Each fan in the module has two stages, and this part houses the first: it carries the motor, surrounds the rotor and passes clamping load. Its datum is the seam with the second stage, z = 0, on the shaft's axis; air enters at z = 33.

- Standard 40 mm fan outline; M3 screws or a 3.1 mm light pipe run the full length on a 32 mm square.
- The second stage has 1.8 mm pegs, 1.8 mm long, at (-12, 17.5) and (17.5, -12).
- Motor: knurled tube, 7.2 mm over the crests and 7 mm long, pressed in from the inlet side; the crests bite 0.1 mm a side. Its driver disc, 19 mm across, sits at z = 4.2.
- Rotor: 36.8 mm across the blades, z = 5.5 to 28.6, 15,800 rpm. Keep the tip gap between 0.3 and 0.7 mm.
- Four 1 mm leads leave this motor at the seam. Eight, with the second stage's, must run along the outside to z = 33, centred at x = 11.2 on the -y side.
- 60 °C air, UL 94 V-0. 100,000 a year.

The tip gap governs this part, so it needs a resin that holds its size when warm: PBT with 30% glass, V0, injection moulded. The bore is 37.4 mm at the seam and opens by 0.6° of draft toward the inlet. The gap runs from 0.36 to 0.60 mm along the blades.

Three webs carry the motor's seat. Two are 1.8 mm wide; the third is 4 mm, because a 2.2 mm slot along it takes the leads out. A groove in the outer side, 4.4 mm wide and 2.2 mm deep, then holds all eight.

Four side slides hollow out the outside between two flanges. That leaves a thin tube round the bore and four corner columns. Near the seam a 2.2 mm notch cuts through the columns, so there the screws' clamping load passes through the tube. The corner holes are cored from both ends and meet in that notch, 3.4 mm at their narrowest. Peg holes are 2.1 mm, 0.3 mm over the pegs.

CAD program (CadQuery, mm):

```python
"""Inlet case."""

from math import radians, sqrt, tan
import cadquery as cq

DRAFT = 0.6
SLOPE = tan(radians(DRAFT))
FAN = 40
FAN_L = 56
FAN_R = 3
HOLE_Z = 16
SEAM_Y, SEAM, TUBE_R, COLUMN, FLANGE_L, NOTCH_L, POCKET_DRAFT = 23, 0.15, 21, 4, 4.2, 2.2, 2
WAIST = FLANGE_L + NOTCH_L / 2
CASE_L = FAN_L - SEAM_Y
BORE, BASE_T, SEAT, SEAT_L, WEB_L, WEB_W, LEAD_WEB_W = 37.4, 2.5, 10.5, 7, 4, 1.8, 4
PEGS, PEG, PEG_L, PEG_PLAY = [(12, 17.5), (-17.5, -12)], 1.8, 1.8, 0.3
LEAD_U = -11.2
LEAD_W = 4.4
LEAD_H = 2.2
LEAD_ANGLE = 30
LEAD_SLOT = 2.2
LEAD_HOLE_R = 7.5
MOTOR_TUBE = 7
HUB = 21
CLEAR = 3.4
BOTTOM = (True, True, False)
LEAD_WEB = LEAD_ANGLE - 90


def turned(body, angle):
    return body.rotate((0, 0, 0), (0, 0, 1), angle)


def revolved(points):
    """A solid turned about Z from its (radius, height) profile."""
    return cq.Workplane("XZ").polyline(points).close().revolve(360, (0, 0, 0), (0, 1, 0))


def pocket_ring(z0, z1):
    """What side slides take away outside a case's tube, between two drafted walls."""
    lean = FAN / 4 * tan(radians(POCKET_DRAFT))
    return revolved([(TUBE_R, z0), (TUBE_R + FAN / 4, z0 - lean), (TUBE_R + FAN / 4, z1 + lean), (TUBE_R, z1)])


def case_skin():
    """A fan case's outer shape: two flanges, four corner columns, and eight pockets down to the tube."""
    pockets = pocket_ring(FLANGE_L, CASE_L - FLANGE_L)
    for angle in (45, 135):
        columns = cq.Workplane().box(2 * FAN, COLUMN * sqrt(2), CASE_L, centered=BOTTOM)
        pockets = pockets.cut(turned(columns, angle))
    skin = (
        cq.Workplane()
        .box(FAN, FAN, CASE_L, centered=BOTTOM)
        .edges("|Z").fillet(FAN_R)
        .faces("<Z").edges().chamfer(SEAM)
    )
    # groove for the leads
    groove = cq.Workplane(origin=(-LEAD_U, -FAN / 2, 0)).box(LEAD_W, 2 * LEAD_H, CASE_L, centered=BOTTOM)
    return skin.cut(pockets).cut(pocket_ring(FLANGE_L, FLANGE_L + NOTCH_L)).cut(groove)


def seam_cuts():
    """Sunk in a case's seam face: the leads' slot along one web, and the inlet case's peg holes."""
    slot = (
        cq.Workplane(origin=(LEAD_HOLE_R + FAN / 4, 0, 0))
        .box(FAN / 2, LEAD_SLOT, LEAD_SLOT, centered=BOTTOM)
        .union(cq.Workplane(origin=(LEAD_HOLE_R, 0, 0)).circle(LEAD_SLOT * 0.7).extrude(BASE_T))
    )
    pegs = (
        cq.Workplane()
        .pushPoints([(-u, v) for u, v in PEGS])
        .circle((PEG + PEG_PLAY) / 2)
        .extrude(PEG_L + 0.4)
    )
    return turned(slot, LEAD_WEB).union(pegs)


def make_fan_case():
    bore = revolved([(0, 0), (BORE / 2, 0), (BORE / 2 + CASE_L * SLOPE, CASE_L), (0, CASE_L)])
    case = case_skin().cut(bore)

    webs = cq.Workplane()
    for turn, width in ((0, LEAD_WEB_W), (120, WEB_W), (240, WEB_W)):  # three webs carry the motor
        web = (
            cq.Workplane()
            .box(BORE / 2 + 0.5, width, WEB_L, centered=(False, True, False))
            .cut(cq.Workplane().circle(HUB / 2 - 1).extrude(WEB_L))
        )
        case = case.union(turned(web, LEAD_WEB + turn))

    seat = revolved([
        (MOTOR_TUBE / 2, 0),
        (HUB / 2, 0),
        (HUB / 2, BASE_T),
        (SEAT / 2 - 0.2 * BASE_T / SEAT_L, BASE_T),
        (SEAT / 2 - 0.2, SEAT_L),
        (MOTOR_TUBE / 2 + 0.3, SEAT_L),
        (MOTOR_TUBE / 2, SEAT_L - 0.3),
    ])
    case = case.union(seat)

    # screw holes, cored from both ends
    screw_hole = revolved([
        (0, 0),
        (CLEAR / 2 + WAIST * SLOPE, 0),
        (CLEAR / 2, WAIST),
        (CLEAR / 2 + (CASE_L - WAIST) * SLOPE, CASE_L),
        (0, CASE_L),
    ])
    for x in (-HOLE_Z, HOLE_Z):
        for y in (-HOLE_Z, HOLE_Z):
            case = case.cut(screw_hole.translate((x, y, 0)))

    return case.cut(seam_cuts())


result = make_fan_case()
```
